In a sifting litter drum this wall keeps the clean litter in a pocket on the left and leads the clumps to a bin above. Origin at the drum's centre; x right, y back, z up.
- Shell: inside R237 about (0,±20,0). Bosses facing right end at (−172,±150,−32) and (−128,±175,95), for 2.9 mm screws.
- Sieve: 2.4 mm plate centred on x −105, below z −54. Sleeves ø11 x 10 at y ±120, z −50 have 6.4 mm bores with 3.8 mm throats, open upward. It must swing, and pull off when raised 90°.
- Sieve windows, 8 x 20 mm at (y ±167, z −105), let this wall hold it shut: about 9 N each, freed by finger.
- Bin lid: 98 mm from the axis, rising 22° to the right; 274 wide, mouth 250.
- Hatch opening in the shell: above z 85, y ±151. A ledge along its edges, from 2.5 mm outside them to 7 mm inside, stands in to R234.6.
- Entry side: close the pocket at y −197.
- Dumping: 160° anticlockwise from the front, with 5 kg of litter.
- Urine, washing. 50,000 a year.

Polypropylene stands urine and repeated bending, and this wall has both, so it is one PP moulding, 2.4 mm thick.

Above the sieve the wall steps back to form a chute. Its two cheeks close in to the bin's mouth, and at the dump they slope 52 and 43 degrees, so clumps from the whole width slide in. An angled jamb at the front shuts the pocket off from the entry. The outline follows the shell with a 0.5 mm gap. Two long ribs behind stiffen it under the litter, and four cups reach back to the bosses.

Each sieve pivot spans a window between two lugs. It is 6 mm round with flats 3.4 mm apart: the throat passes only when the sieve is raised level.

Two fins, 3 mm thick, hang below the wall's foot and carry the hooks. A finger bends each by 4.5 mm; over 46 mm that strains it 3 x 3 x 4.5 / (2 x 46²) = 1%, which PP bears for years.

CAD program (CadQuery, mm):

```python
"""Pocket wall."""

import math
import cadquery as cq


def sin(degrees):
    return math.sin(math.radians(degrees))


def cos(degrees):
    return math.cos(math.radians(degrees))


def tan(degrees):
    return math.tan(math.radians(degrees))


SIDES = (-1, 1)
FAR = 700  # beyond every piece
DRAFT = 0.6  # ribs, bosses and hidden walls
SHELL_T = 3
WALL_T = 2.4
CLEAR_D = 3.4
PLAY = 0.3  # running and slip fits
DRUM_R = 240
BAND = 20  # half the straight band between the two domes
INNER_R = DRUM_R - SHELL_T
HATCH_ANGLE = 65
HATCH_Z = 85
HATCH_Y = 151
LEDGE_ROOT = 2.5
BIN_TILT = 22
BIN_H = 98
BIN_Y = 137
KNUCKLE_D = 7.4
FLAP_Y = 124
SIEVE_X = -105
SIEVE_Z = -50
SIEVE_FRONT_Y = -196
PIVOT_Y, PIVOT_D, PIVOT_FLAT, PIVOT_LUG_T = 120, 6, 3.4, 3  # flatted, so that the raised sieve pulls off
SLEEVE_D, SLEEVE_L, SLEEVE_PLAY = 11, 10, 0.4
FIN_Y, FIN_Z, FIN_T, FIN_W = 165, (-112, -14), 3, 30  # two spring fins, whose hooks hold the sieve shut
HOOK_H = 14
HOOK_L = 10
HOOK_BARB = 2.5
HOOK_X = SIEVE_X + WALL_T / 2 + 0.1  # the barbs' backs
WALL_X, WALL_FOOT_Z, WALL_R = SIEVE_X - WALL_T / 2 - PLAY, SIEVE_Z - 9, INNER_R - 0.5
CHUTE_X, CHUTE_Z, CHEEK_ANGLES = -126, 5, (38, 47)  # the chute's floor, and its front and rear cheek
SHOULDER_X, SHOULDER_Z, WING_X, WING_Z = -100, 30, -72, 83  # the wall beside the chute, and beside the bin
JAMB_Y, JAMB_ANGLE, JAMB_W = -196.6, 20, 6  # it shuts the pocket off from the entry
WALL_BACK_Y = 233  # a flat on the rear rim, where the gate's vestige stands clear of the shell
WALL_RIBS_Z, WALL_RIB_X = (-14, 36), -144
STANDOFF_D, STANDOFFS = 11.5, [(x, s * y, z) for x, y, z in ((-172, 150, -32), (-128, 175, 95)) for s in SIDES]


def bin_floor(h):
    """Plane in (a, y), parallel to the bin's lid."""
    return cq.Plane(
        origin=(-h * sin(BIN_TILT), 0, h * cos(BIN_TILT)),
        xDir=(cos(BIN_TILT), 0, sin(BIN_TILT)),
        normal=(-sin(BIN_TILT), 0, cos(BIN_TILT)),
    )


def barrel(radius):
    """The drum's form at any radius: two domes and the band between them."""
    k = radius * sin(45)
    return (
        cq.Workplane("YZ")
        .moveTo(-BAND - radius, 0)
        .threePointArc((-BAND - k, k), (-BAND, radius))
        .lineTo(BAND, radius)
        .threePointArc((BAND + k, k), (BAND + radius, 0))
        .close()
        .revolve(360, (0, 0, 0), (1, 0, 0))
    )


def rod(start, d, length, draft=0):
    """A round from start along x, widening by its draft."""
    way = cq.Vector(1, 0, 0)
    if draft:
        return cq.Solid.makeCone(d / 2, d / 2 + length * tan(draft), length, cq.Vector(*start), way)
    return cq.Solid.makeCylinder(d / 2, length, cq.Vector(*start), way)


def blade(plane, length, thickness, height):
    """A rib on a plane, thinning toward its free edge."""
    return cq.Workplane(plane).rect(length, thickness).extrude(height, taper=DRAFT)


def span(xs=(-FAR, FAR), ys=(-FAR, FAR), zs=(-FAR, FAR)):
    """The room between limits."""
    size = [abs(b - a) for a, b in (xs, ys, zs)]
    return cq.Workplane("XY", origin=(min(xs), min(ys), min(zs))).box(*size, centered=False)


def beyond(plane, offset=0):
    """The room above a plane."""
    return cq.Workplane(plane).workplane(offset=offset).rect(4 * FAR, 4 * FAR).extrude(4 * FAR)


def prism(points, grow=0):
    """An outline in (x, z), grown on all sides and drawn out across the drum."""
    outline = cq.Workplane("XZ").polyline(points).close()
    if grow:
        outline = outline.offset2D(grow, "intersection")
    return outline.extrude(FAR, both=True)


def hatch_opening(inset=0):
    low, shift = HATCH_Z + inset, inset / sin(HATCH_ANGLE)
    return (
        cq.Workplane("XZ")
        .polyline([(-FAR, low), (low / tan(HATCH_ANGLE) - shift, low), (FAR / tan(HATCH_ANGLE) - shift, FAR), (-FAR, FAR)])
        .close()
        .extrude(HATCH_Y - inset, both=True)
    )


def knuckle(plane, length, stalk, turn, d=KNUCKLE_D):
    """A hinge eye on a stalk that points at the angle turn and widens toward its root."""
    root = d / 2 + stalk * tan(1)
    return (
        cq.Workplane(plane.rotated((0, 0, turn)))
        .moveTo(0, -d / 2)
        .lineTo(stalk, -root)
        .lineTo(stalk, root)
        .lineTo(0, d / 2)
        .threePointArc((-d / 2, 0), (0, -d / 2))
        .close()
        .extrude(length)
    )


def hinge_plane(x, y, z):
    """Sketch plane on a hinge line, facing away from the drum's middle; its x is the drum's."""
    return cq.Plane(origin=(x, y, z), xDir=(1, 0, 0), normal=(0, math.copysign(1, y), 0))


def pocket_room(inset):
    """The room behind the pocket wall's face, or what lies so far behind that face."""
    room = prism(
        [(-FAR, -FAR), (SHOULDER_X, -FAR), (SHOULDER_X, SHOULDER_Z), (WING_X, WING_Z), (WING_X, FAR), (-FAR, FAR)],
        -inset,
    )
    jamb = cq.Plane(origin=(SHOULDER_X, JAMB_Y, 0), xDir=(0, 0, 1), normal=(-sin(JAMB_ANGLE), cos(JAMB_ANGLE), 0))
    room = room.intersect(beyond(jamb, inset))
    # The chute, whose cheeks close in to the width of the bin's mouth
    chute = prism(
        [(WALL_X, -FAR), (0, -FAR), (0, FAR), (CHUTE_X, FAR), (CHUTE_X, CHUTE_Z), (WALL_X, SIEVE_Z)],
        inset,
    )
    lid = bin_floor(BIN_H)
    for s, angle in zip(SIDES, CHEEK_ANGLES):
        cheek = cq.Plane(
            origin=lid.toWorldCoords((0, s * FLAP_Y, 0)),
            xDir=lid.xDir,
            normal=lid.yDir * (s * cos(angle)) + lid.zDir * sin(angle),
        )
        chute = chute.cut(beyond(cheek, inset))
    return room.cut(chute)


def pivot(plane, d, flat, length):
    """A flatted pin, to both sides of a plane."""
    x, z = math.sqrt((d / 2) ** 2 - (flat / 2) ** 2), flat / 2
    return (
        cq.Workplane(plane)
        .moveTo(-x, -z)
        .lineTo(x, -z)
        .threePointArc((d / 2, 0), (x, z))
        .lineTo(-x, z)
        .threePointArc((-d / 2, 0), (-x, -z))
        .close()
        .extrude(length / 2, both=True)
    )


def fin(s):
    """A spring behind the sieve. Its hook goes through a window there, and a finger presses it aside."""
    low, high = FIN_Z
    inner = FIN_Y - FIN_T / 2
    root = cq.Plane(origin=(WALL_X, s * FIN_Y, (low + high) / 2), xDir=(0, 0, 1), normal=(-1, 0, 0))
    spring = blade(root, high - low, FIN_T, FIN_W)
    spring = spring.intersect(pocket_room(WALL_T / 2).union(span(zs=(-FAR, SIEVE_Z))))
    hook = cq.Plane(origin=(WALL_X, s * FIN_Y, low + HOOK_H / 2), xDir=(0, 0, 1), normal=(1, 0, 0))
    spring = spring.union(blade(hook, HOOK_H, FIN_T, HOOK_L))
    barb = [(HOOK_X, FIN_Y), (HOOK_X, inner - HOOK_BARB), (HOOK_X + 1, inner - HOOK_BARB + 0.1), (WALL_X + HOOK_L, inner + 0.2), (WALL_X + HOOK_L, FIN_Y)]
    return spring.union(
        cq.Workplane("XY", origin=(0, 0, low + 1))
        .polyline([(x, s * y) for x, y in barb])
        .close()
        .extrude(HOOK_H - 2)
    )


gap = SLEEVE_L + 2 * SLEEVE_PLAY
wall = (
    pocket_room(0)
    .cut(pocket_room(WALL_T))
    .cut(span(ys=(SIEVE_FRONT_Y + JAMB_W, FAR), zs=(-FAR, WALL_FOOT_Z)))
)
# Ribs, and cups that reach the shell's bosses
behind = pocket_room(WALL_T / 2)
for z in WALL_RIBS_Z:
    rib_plane = cq.Plane(origin=(WING_X, 0, z), xDir=(0, 1, 0), normal=(-1, 0, 0))
    wall = wall.union(behind.intersect(blade(rib_plane, FAR, WALL_T + 0.5, WING_X - WALL_RIB_X)))
for end in STANDOFFS:
    wall = wall.union(behind.intersect(rod(end, STANDOFF_D, 70, DRAFT)))
for x, y, z in STANDOFFS:
    wall = wall.cut(rod((x + WALL_T, y, z), STANDOFF_D - 4, 70, DRAFT))
    wall = wall.cut(rod((x, y, z), CLEAR_D, WALL_T))
wall = wall.intersect(barrel(WALL_R)).cut(span(ys=(WALL_BACK_Y, FAR)))
# Clear of the bin and of the hatch's ledge
wall = wall.cut(cq.Workplane(bin_floor(BIN_H - 0.5)).rect(2 * FAR, 2 * (BIN_Y + PLAY)).extrude(FAR))
wall = wall.cut(hatch_opening(-LEDGE_ROOT - 1).cut(barrel(WALL_R - WALL_T)))
for s in SIDES:
    wall = wall.union(fin(s))
    # Pivot between two lugs, across a window for the sieve's sleeve
    y = s * PIVOT_Y
    lugs = hinge_plane(SIEVE_X, y - s * (gap / 2 + PIVOT_LUG_T), SIEVE_Z)
    wall = wall.union(knuckle(lugs, gap + 2 * PIVOT_LUG_T, SIEVE_X - WALL_X + WALL_T, 180))
    wall = wall.cut(span(ys=(y - gap / 2, y + gap / 2), zs=[SIEVE_Z + k * (SLEEVE_D / 2 + SLEEVE_PLAY) for k in SIDES]))
    wall = wall.union(pivot(hinge_plane(SIEVE_X, y, SIEVE_Z), PIVOT_D, PIVOT_FLAT, gap))

result = wall
```
